We need the large wheel of the fastest compound gear in a servo. It turns at about 5,300 rpm, reverses all the time, and takes 6.7 N at its teeth in a stall. We make 20,000 a year.

Measure heights from the bush face that the gear runs on.
- Driver: a brass pinion, 10 teeth, module 0.3, 20°, shifted +0.4, each tooth thinned by 0.05 module, from -0.4 to 1.4, on an axis 8.4 away. That distance may close by up to 0.07.
- The wheel is carried by a steel pinion of 11 teeth, module 0.3, shifted +0.4, each tooth thinned by 0.05 module. Its lower end has teeth turned down to 3.6 across, from 0.05 up to a shoulder at 1.1.
- The deck's floor is at -0.3. Another wheel passes above at 1.3.

Fast reversals ask for low inertia, and 6.7 N is a light load, so the wheel is a plain disc of 7075-T6, 1.0 thick. Tooth bending is about 6.7 / (1.0 x 0.3 x 0.25) = 89 MPa, where 0.25 is the form factor of teeth so shifted and thinned; 7075-T6 yields at about 500. Hard anodising protects the flanks from wear.

The centres leave 46 teeth, shifted by -0.4 module to match the driver. Each tooth is cut thinner by 0.12 module for backlash; with the driver's 0.05 that is 0.051 mm, with which the flanks bear 0.07 of approach. A further 0.025 is taken off for the anodising. Tips and roots of the usual height, 14.16 and 12.81 across, would not bear that approach: their clearance is 0.075, of which the anodising takes 0.0125, so they would touch at 0.0625 or sooner. The tips are therefore cut to 14.0 across and the roots to 12.75, both measured before anodising. Once anodised, the tips clear the driver's roots by 0.14, and the roots clear its tips by 0.09. The tips come down further because their corners are the first to reach the feet of the driver's teeth. The contact ratio is still 1.2.

The middle is a broached hole whose slots follow the pinion's flanks and round tips. It is 0.03 smaller than the 3.6 stubs, so the press centres the wheel and the teeth carry the torque. The hole is plugged during anodising, which would otherwise raise the press to 0.055. The wheel seats against the pinion's shoulder and leaves 0.2 to the wheel above.

CAD program (CadQuery, mm):

```python
"""First wheel. Its underside is at z = 0, which is 0.1 above the bush face."""

import math
import cadquery as cq


class Teeth:
    def __init__(self, module, count, shift, thinning, coat=0):
        self.module = module
        self.count = count
        self.shift = shift
        self.thinning = thinning
        self.coat = coat


PRESSURE_ANGLE = 20
SHIFT = 0.4  # in modules, as is a tooth's thinning, which gives the backlash: with the bores' play, 0.6 degrees at the output
ANODISE = 0.025  # by which hard anodising thickens an aluminium tooth
TIP_CUT, ROOT_CUT = 0.08, 0.03  # by which tips and roots lie lower than usual, to bear 0.07 of approach once anodised


def involute(angle):
    return math.tan(angle) - angle


WHEEL_1 = Teeth(0.3, 46, -SHIFT, 0.12, ANODISE)
PINION_1 = Teeth(0.3, 11, SHIFT, 0.05)


def tip_r(teeth):
    return teeth.module * (teeth.count / 2 + 1 + teeth.shift) - TIP_CUT


def root_r(teeth):
    return teeth.module * (teeth.count / 2 - 1.25 + teeth.shift) - ROOT_CUT


WHEEL_1_H = 1.0


class Pinion:
    def __init__(self, teeth, stub_d, pilot, press):
        self.teeth = teeth
        self.stub_d = stub_d
        self.pilot = pilot
        self.press = press


ALUMINIUM_PRESS = 0.03
FIRST = Pinion(PINION_1, 3.6, 2.95, ALUMINIUM_PRESS)


def polar(r, angle):
    return r * math.cos(angle), r * math.sin(angle)


def half_tooth(teeth, r):
    """Half the angle that an involute tooth spans at radius r."""
    pressure = math.radians(PRESSURE_ANGLE)
    there = math.acos(min(1, teeth.module * teeth.count / 2 * math.cos(pressure) / r))
    thickness = math.pi / 2 + 2 * teeth.shift * math.tan(pressure) - teeth.thinning - teeth.coat / teeth.module
    return thickness / teeth.count + involute(pressure) - involute(there)


def gear_outline(teeth):
    """Involute teeth with round roots; the first tooth points along +X."""
    pitch, tip, foot = 2 * math.pi / teeth.count, tip_r(teeth), root_r(teeth) + 0.25 * teeth.module
    radii = [foot + (tip - foot) * k / 4 for k in range(5)]
    outline = cq.Workplane("XY").moveTo(*polar(foot, -half_tooth(teeth, foot)))
    for k in range(teeth.count):
        rising = [polar(r, k * pitch - half_tooth(teeth, r)) for r in radii]
        falling = [polar(r, k * pitch + half_tooth(teeth, r)) for r in reversed(radii)]
        outline = (
            outline.spline(rising[1:], includeCurrent=True)
            .threePointArc(polar(tip, k * pitch), falling[0])
            .spline(falling[1:], includeCurrent=True)
            .threePointArc(polar(root_r(teeth), (k + 0.5) * pitch), polar(foot, (k + 1) * pitch - half_tooth(teeth, foot)))
        )
    return outline.close()


def stub_hole(pinion):
    """The broached hole that grips a pinion's stub teeth. Its slots follow their flanks and their round tips, on which the wheel is centred."""
    teeth, inner, outer = pinion.teeth, pinion.pilot / 2, (pinion.stub_d - pinion.press) / 2
    pitch, radii = 2 * math.pi / teeth.count, (inner, (inner + outer) / 2, outer)
    hole = cq.Workplane("XY").moveTo(*polar(inner, -half_tooth(teeth, inner)))
    for k in range(teeth.count):
        rising = [polar(r, k * pitch - half_tooth(teeth, r)) for r in radii]
        falling = [polar(r, k * pitch + half_tooth(teeth, r)) for r in reversed(radii)]
        hole = (
            hole.threePointArc(rising[1], rising[2])
            .threePointArc(polar(outer, k * pitch), falling[0])
            .threePointArc(falling[1], falling[2])
            .lineTo(*polar(inner, (k + 1) * pitch - half_tooth(teeth, inner)))
        )
    return hole.close()


wheel = gear_outline(WHEEL_1).extrude(WHEEL_1_H)
result = wheel.cut(stub_hole(FIRST).extrude(WHEEL_1_H))
```
